To keep gear backlash out of a dial gauge's reading, a light spring must load one arbor always in the same direction. The arbor turns 783° between rest and full stroke, and the torque on it must stay between 0.05 and 0.25 N mm throughout. The inner end is held in a slit across a 3.6 mm collet on the arbor, the outer end in a stud 1.8 mm in diameter, fixed 7.46 mm to one side of the arbor's axis and 0.8 mm off that line. Both slits are 0.4 mm wide and 1.05 mm deep before they are closed on the spring. A neighbouring shaft leaves 10 mm of radius free, and there is about 2 mm along the axis. Yearly need: 8,000.

Two turns of movement at nearly even torque call for a long, thin spiral. It is wound from phosphor bronze strip, 0.1 × 0.5 mm, in 18 turns at a pitch of 0.2 mm.

The coils are 447 mm long, so the rate is 110,000 × 0.5 × 0.1³ / 12 / 447 = 0.0103 N mm per radian. Opened one turn at rest, the spring gives 0.06 N mm. At full stroke it is opened 1,143° and gives 0.20 N mm. The bending stress is then 0.205 / (0.5 × 0.1² / 6), about 245 MPa, within the reach of hard strip.

The coils have 0.1 mm between them, and the working direction opens them, which keeps them from closing on each other. The two outer ones still come close late in the stroke and may touch; that needs a test.

Both ends are straight, a short tang for the collet and a tail for the stud, each joined by a 0.4 mm bend. The tail is 2.16 mm long, to reach across the stud. As wound, the outermost coil lies within 6.1 mm of the axis. It does not stay there: at full stroke its radius grows from 5.7 to 1 / (1/5.7 − 19.95/447) = 7.65 mm, while its end stays 5.8 mm from the axis, at the stud. The coil therefore bulges to at most 2 × 7.65 − 5.8 = 9.5 mm from the axis on the side away from the stud, 0.5 mm less than is free.

This is why the spiral is so long and so closely wound. In 11 turns at a pitch of 0.36 mm, strip 0.3 mm wide gives nearly the same torque, but its coils are only 283 mm long. The outermost then opens from 5.98 to 1 / (1/5.98 − 19.95/283) = 10.3 mm and bulges to some 14 mm from the axis, 4 mm more than is free, where it can rub on the neighbouring shaft.

The part in CadQuery (millimetres):

```python
"""Hairspring."""

import math

import cadquery as cq

STRIP_T = 0.1
SPIRAL_R = 2.2
SPIRAL_GROWTH = 0.1  # a half turn; wound this close, the opened coils stay clear of the neighbouring shaft
HALF_TURNS = 36
TANG_L = 0.9
TANG_BEND = 0.4
HAIRSPRING_W = 0.5
STUD_D = 1.8
STUD_OFFSET = 7.46  # from the arbor's axis to the stud's middle
COILS = [SPIRAL_R + k * SPIRAL_GROWTH for k in range(HALF_TURNS)]
TANG_START = SPIRAL_R - TANG_BEND - TANG_L
width = HAIRSPRING_W


def strip_side(d):
    """Arc ends and midpoints, in turn, of the strip's side at d outward of its centreline."""
    diag = math.sqrt(0.5)
    x, y = TANG_START + TANG_L, -TANG_BEND
    r = TANG_BEND + d
    points = [(x, y + r), (x + r * diag, y + r * diag), (x + r, y)]

    # half turns, alternately below and above the line y
    x += TANG_BEND
    side = 1
    for radius in COILS:
        points.append((x - side * radius, y - side * (radius + d)))
        x -= 2 * side * radius
        points.append((x - side * d, y))
        side = -side

    # bend out to the stud
    x += TANG_BEND
    r = TANG_BEND - d
    points += [(x - r * diag, y - r * diag), (x, y - r)]
    return points


outer = strip_side(STRIP_T / 2)
inner = strip_side(-STRIP_T / 2)[::-1]
stud_x = STUD_OFFSET + STUD_D / 2  # the tail reaches across the stud

spring = cq.Workplane("XY", origin=(0, 0, -width / 2)).moveTo(TANG_START, STRIP_T / 2)
spring = spring.lineTo(*outer[0])
for mid, end in zip(outer[1::2], outer[2::2]):
    spring = spring.threePointArc(mid, end)
spring = spring.lineTo(stud_x, outer[-1][1]).lineTo(stud_x, inner[0][1]).lineTo(*inner[0])
for mid, end in zip(inner[1::2], inner[2::2]):
    spring = spring.threePointArc(mid, end)
spring = spring.lineTo(TANG_START, -STRIP_T / 2).close().extrude(width)

result = spring
```
